Design the part that closes the rear of a plastic granulator's chamber between two walls 270 mm apart and holds up a fixed knife under downward blows of 10 kN. In mm behind and above or below the axis of the 200 mm cutting circle: the level knife, 44 x 14, has its upper front edge 100.2 behind at axis height, four M10 screws from above at a pitch of 68, and two M8 adjusters from behind, 156 apart and 7 below; the walls end 166 behind; the hopper's flange passes 153 above and must not bear here, and its opening ends 142 behind; the screen, of 104 inner radius, ends 30° below the axis; and its cradle reaches up to 51 below. Each wall is joined to the part's end by three M10 screws, 140 behind and 32 below, 154 behind and 43 above, and 154 behind and 115 above, and by two 8 mm dowels, 118 behind and 32 below, and 154 behind and 79 above. A cover is held on the rear face by two M6 screws, 45 above and 180 apart; dust is everywhere, and 300 are needed a year.

The knife is struck downward, so it lies on a beam and its screws mostly clamp. The beam is 35 mm deep and 64 mm wide at the seat. Alone, with a blow at mid-span and 10 mm of width lost to a screw hole, it would see 10,000 × 270/4/(54 × 35²/6) = 61 MPa, and the 24 mm wall that rises from it stiffens it further. Grey iron carries this, and sand casting gives beam and wall in one piece.

The beam's front is an arc of 103 mm radius, 3 mm outside the cutting circle, so it can stay as cast. It also stands 1 mm inside the screen, and scrap coming down passes over the screen's edge without catching.

The knife's back lies 2.2 mm beyond the wall's inner face. A recess 4 mm deep and 16 mm high makes room for it, with 1.8 mm left for setting. There the wall still gives the adjusters 20 mm of thread.

The top is milled 0.6 mm below the hopper's flange.

CAD program (CadQuery, mm):

```python
"""Rear block. The rear wall, with the beam that the rear fixed knife lies on.

The origin is on the rear face, 166 behind the cutting circle's axis and level with it.
y runs up and z to the rear, so the whole block lies below z = 0.
"""

import math
import cadquery as cq

SIDES = (-1, 1)


def tan(angle):
    return math.tan(math.radians(angle))


def spaced(pitch, count):
    """A row about its middle."""
    return [(k - (count - 1) / 2) * pitch for k in range(count)]


CHAMBER_W = 270
CUTTING_D = 200
AXIS_Y, AXIS_Z = 160, 557
INNER_X = CHAMBER_W / 2
DRAFT = 1.5
CAST_R = 3
WALL_L = 326
CHAMBER_TOP = 710
HEEL_RELIEF = 0.6  # the hopper lies on the front block and its hinge, clear of the walls and the rear block
WALL_TOP = CHAMBER_TOP - HEEL_RELIEF
KNIFE_GAP = 0.2
BED_W = 44
BED_T = 14
BED_SCREWS_X, ADJUSTER_X = spaced(68, 4), 78
REAR_WALL_T = 24
BEAM_DROP, BEAM_R = 49, 103  # the rear knife's beam, whose chin covers the screen's rear edge
LAND_H, LAND_DEEP = 16, 4  # milled behind the rear knife
DOWEL_D, DOWEL_L = 8, 24
DOWEL_FIT = DOWEL_D - 0.02
DOWEL_IN = DOWEL_L / 2 + 2
TAPPED = {6: 14, 10: 24}  # depths of blind holes in iron
BED_TAP = 28
REAR_KNIFE_Y = AXIS_Y + CUTTING_D / 2 + KNIFE_GAP + BED_W / 2
WALL_SCREWS = [(300, 525), (314, 600), (314, 672)]
DOWELS = [(278, 525), (314, 636)]


def side(x):
    """A workplane at x for the side view, whose points are measured back from the chamber's front and up from the floor."""
    return cq.Workplane(cq.Plane(origin=(x, -AXIS_Z, -WALL_L), xDir=(0, 0, 1), normal=(-1, 0, 0)))


def on_beam(drop):
    """A point of the beam's round face in the side view."""
    return AXIS_Y + math.sqrt(BEAM_R**2 - drop**2), AXIS_Z - drop


def rear_corners():
    """Of the rear block in the side view: from the chin under the beam, up the back, and down to the knife's seat."""
    chin, nose = on_beam(BEAM_DROP), on_beam(BED_T)
    inner, seat = WALL_L - REAR_WALL_T, AXIS_Z - BED_T
    return [chin, (WALL_L, chin[1] - (WALL_L - chin[0]) * tan(DRAFT)), (WALL_L, WALL_TOP), (inner, WALL_TOP),
            (inner, seat + LAND_H), (inner + LAND_DEEP, seat + LAND_H), (inner + LAND_DEEP, seat), nose]


COVER_TOP = 588
COVER_SCREW_X, COVER_SCREW_OUT = 90, 14

corners = rear_corners()
block = (
    side(0)
    .polyline(corners)
    .threePointArc(on_beam((BEAM_DROP + BED_T) / 2), corners[0])
    .close()
    .extrude(INNER_X, both=True)
    .edges("<Z")  # the chin
    .fillet(CAST_R / 2)
)

# wall screws and dowels, in both ends
for s in SIDES:
    block = (
        block.copyWorkplane(side(s * INNER_X))
        .pushPoints(WALL_SCREWS)
        .circle(10 / 2)
        .cutBlind(s * TAPPED[10])
    )
    block = (
        block.copyWorkplane(side(s * INNER_X))
        .pushPoints(DOWELS)
        .circle(DOWEL_FIT / 2)
        .cutBlind(s * DOWEL_IN)
    )

# rear knife screws, in the knife's seat
block = (
    block.copyWorkplane(cq.Workplane("XZ", origin=(0, -BED_T, 0)))
    .pushPoints([(x, REAR_KNIFE_Y - WALL_L) for x in BED_SCREWS_X])
    .circle(10 / 2)
    .cutBlind(BED_TAP)
)

# threads for the adjusters, through the rear wall
block = (
    block.copyWorkplane(cq.Workplane("XY"))
    .pushPoints([(s * ADJUSTER_X, -BED_T / 2) for s in SIDES])
    .circle(8 / 2)
    .cutBlind(-REAR_WALL_T)
)

# the cover's top screws
block = (
    block.copyWorkplane(cq.Workplane("XY"))
    .pushPoints([(s * COVER_SCREW_X, COVER_TOP + COVER_SCREW_OUT - AXIS_Z) for s in SIDES])
    .circle(6 / 2)
    .cutBlind(-TAPPED[6])
)

result = block
```
